Play in a microscope's focus slide is taken up by a strip lying between one flank of the aluminium slide and its guideway. Both flanks lean at 60 degrees, the gap between them is 4.03 mm measured across the slide, and the guideway is 7 mm deep and 100 mm long. Four M4 set screws come through the guideway's flank at mid-depth, 26 and 40 mm either side of the middle, pointing straight across the slide. The strip must not creep along as the slide moves 48 mm up and down, greased, with about 100 N on the flank near one end. We build 5,000 stands a year.

The strip rubs on aluminium, so it is brass C360, which runs well against it with grease. It is sawn from strip of the finished section, and only the screw seats are milled.

The section is a parallelogram with the 60 degree lean of both flanks, so it bears flat on the slide. It is 3.6 mm wide across the slide, which leaves 0.43 mm for the screws to take up. At 6.4 mm high it stays clear of the guideway's floor. The length of 90 mm covers all four screws with 5 mm beyond the last.

A screw pointing straight across would meet the leaning back on its edge and push the strip sideways. So each screw has a flat-bottomed seat, 4.2 mm across, cut square to it. About 2 mm of brass remains under the seat at its centre. The seats also hold the strip lengthwise, so it needs no pin or end plate.

CAD program (FreeCAD, mm):

```python
"""Gib."""

import math

import FreeCAD as App
import Part
from FreeCAD import Vector

BLOCK_H = 100
WAY_Y, WAY_HALF, WAY_DEPTH, WAY_ANGLE = -30, 22, 7, 60  # dovetail
WAY_LEAN = 1 / math.tan(math.radians(WAY_ANGLE))
GIB_T = 3.6
GIB_L = 90
GIB_SEAT_X = 22
GIB_SEAT_D = 4.2
GIB_SCREWS = (10, 24, 76, 90)
GIB_Y = WAY_Y - WAY_DEPTH / 2
GIB = [(x + y * WAY_LEAN, y) for x, y in ((0, -0.1), (0, 0.5 - WAY_DEPTH), (GIB_T, 0.5 - WAY_DEPTH), (GIB_T, -0.1))]

points = [Vector(x, y, -GIB_L / 2) for x, y in GIB]
profile = Part.Face(Part.makePolygon(points + points[:1]))
gib = profile.extrude(Vector(0, 0, GIB_L))

seats = [
    Part.makeCylinder(
        GIB_SEAT_D / 2,
        2 * GIB_T,
        Vector(GIB_SEAT_X - WAY_HALF, GIB_Y - WAY_Y, z - BLOCK_H / 2),
        Vector(1, 0, 0),
    )
    for z in GIB_SCREWS
]
gib = gib.cut(seats)

result = gib
Part.show(result)
```
